Before anyone works under the raised header, a mechanical stop must be laid over its lift ram's rod, so that the header cannot sink if oil escapes.

The rod is 35 in diameter. With the header fully up, 285 mm of it are bare between the barrel's end, 75 in diameter, and the block behind the rod's eye, 35 wide and 48 high. If the oil goes, the header presses the two together with about 16 kN. The stop must go on from the side by hand, with gloves, and must not fall off. An M6 x 12 wing screw is available to secure it, and also holds it in its stowage.

It has to be seen at a glance, and weigh under 3 kg. One a machine, 100 a year.

A channel drops over the rod from the side and stands between barrel and eye. I use 50 x 60 mm with 5 mm walls. Its 40 mm opening passes the 35 mm rod with play for mud and gloves.

The section is 800 mm², so 16 kN give 20 MPa. The block meets only 4 mm of each side wall, 280 mm², which makes 57 MPa there; S235 takes both. This holds only with the opening to the side. Laid on from above, the channel takes the 35 mm wide block between its walls; only the 5 mm back then catches it, and 6.5 mm of lift frees it. The wing screw allows 7 mm. So the outside of the back says FIT FROM SIDE ONLY, stencilled in white letters 15 mm high. With the back on the rod, the rod's axis lies 22.5 mm from the back's outside and the section's centroid 23.1 mm, so the channel does not tip off.

It is 265 mm long, 20 mm less than the bare rod, so it goes on easily. The ram can close by that much before the header rests, which lowers the knife by about 70 mm.

One wall is tapped M6, 50 mm from the back. The wing screw then passes 7 mm behind the rod. I use an M6 x 20 wing screw in place of the M6 x 12, of which only 7 mm reach into the 40 mm opening. That leaves 33 mm for the 35 mm rod, and two turns loose let it out. The M6 x 20 leaves 25 mm, and must come ten turns loose before the rod can pass. It holds the lock in its stowage too, where its longer end stands free inside the channel.

The channel weighs 1.7 kg and is painted red. No stock channel has sides this deep, so it is sawn from rectangular tube 100 x 50 x 5, slit to 60 mm.

CAD program (OpenSCAD, mm):

```openscad
// Header ram lock.

$fn = 96;
eps = 0.01;

HEADER_LOCK = [50, 60, 5, 265];
LOCK_HOLE = [10, 60];

w = HEADER_LOCK[0];
h = HEADER_LOCK[1];
wall = HEADER_LOCK[2];
length = HEADER_LOCK[3];

// The back's outside, y = 0, is stencilled FIT FROM SIDE ONLY
difference() {
    linear_extrude(length, center = true)
        difference() {
            translate([-w / 2, 0]) square([w, h]);
            translate([wall - w / 2, wall]) square([w - 2 * wall, h - wall + eps]);
        }
    translate([w / 2 - wall - eps, h - LOCK_HOLE[0], length / 2 - LOCK_HOLE[1]])
        rotate([0, 90, 0])
            cylinder(d = 6, h = wall + 2 * eps);  // tapped for a wing screw M6 x 20
}
```
